In a mower head, this piece joins an upright blade motor, the deck below it and four posts that carry the whole head. About the motor's axis, the motor has a 45 mm spigot and four M6 threads on a 66 mm circle, at 45°; the deck is held by six M6 screws on a 172 mm circle, the first at 30°; and the posts are 19 × 19 × 3 mm steel angles with a 4 mm root radius, welded with their outer corners on a 96 × 128 mm rectangle, whose long side runs toward the bag and from whose short side the angles count. The motor weighs 3 kg and brakes with 3.8 N·m, a full bag behind the deck adds a 20 N·m tilt, sap and water reach the piece, and 200 are built a year.

All the screws lie on circles round one axis, so the plate is a flat disc, and one laser program places every hole relative to the motor's bore. That bore is 45.3 mm and centres the spigot.

The disc is 196 mm across, which leaves 12 mm outside the deck screws' circle. Each post stands in an L-shaped slot through the plate, which places its foot to within 0.5 mm. In so thin a plate that play still lets a post lean by 6° or more, so the posts are clamped square before welding. The slots are 5 mm wide for 3 mm angle because the angle's root radius needs the room.

The plate is 4.76 mm S235. The bag's tilt puts about 78 N on the outermost deck screw, 22 mm from the posts, and across the slots that is only 4 MPa. It is zinc plated after welding, which also covers the cut slots.

CAD program (CadQuery, mm):

```python
"""Motor plate."""

from math import cos, radians, sin
import cadquery as cq

QUARTERS = [(-1, -1, 0), (1, 1, 180), (1, -1, 90), (-1, 1, 270)]
THIN_PLATE = 4.76
CLEARANCE = {3: 3.4, 4: 4.5, 5: 5.5, 6: 6.6, 8: 9}  # ISO 273, medium
CAGE = (96, 128)
POST_LEG = 19.05
POST_SLOT = 5
PLATE_D = 196
DECK_PCD = 172
MOTOR_PCD = 66
SPIGOT_D = 45


def heels(size):
    """The corners of a rectangle, each turned so that x and y point along its sides."""
    return [cq.Location((a * size[0] / 2, b * size[1] / 2, 0), (0, 0, turn)) for a, b, turn in QUARTERS]


def ring(diameter, count, start=0):
    return [(diameter / 2 * cos(a), diameter / 2 * sin(a)) for a in (radians(start + 360 * k / count) for k in range(count))]


DECK_HOLES = ring(DECK_PCD, 6, 30)
MOTOR_HOLES = ring(MOTOR_PCD, 4, 45)


def angle(leg, wall):
    return cq.Workplane("XY").polyline([(0, 0), (leg, 0), (leg, wall), (wall, wall), (wall, leg), (0, leg)]).close()


plate = (
    cq.Workplane("XY")
    .circle(PLATE_D / 2)
    .circle((SPIGOT_D + 0.3) / 2)
    .pushPoints(DECK_HOLES + MOTOR_HOLES)
    .circle(CLEARANCE[6] / 2)
    .extrude(THIN_PLATE)
)

slot = angle(POST_LEG + 0.5, POST_SLOT).extrude(THIN_PLATE).val()
for heel in heels(CAGE):
    plate = plate.cut(cq.Workplane(obj=slot.moved(heel)))

result = plate
```
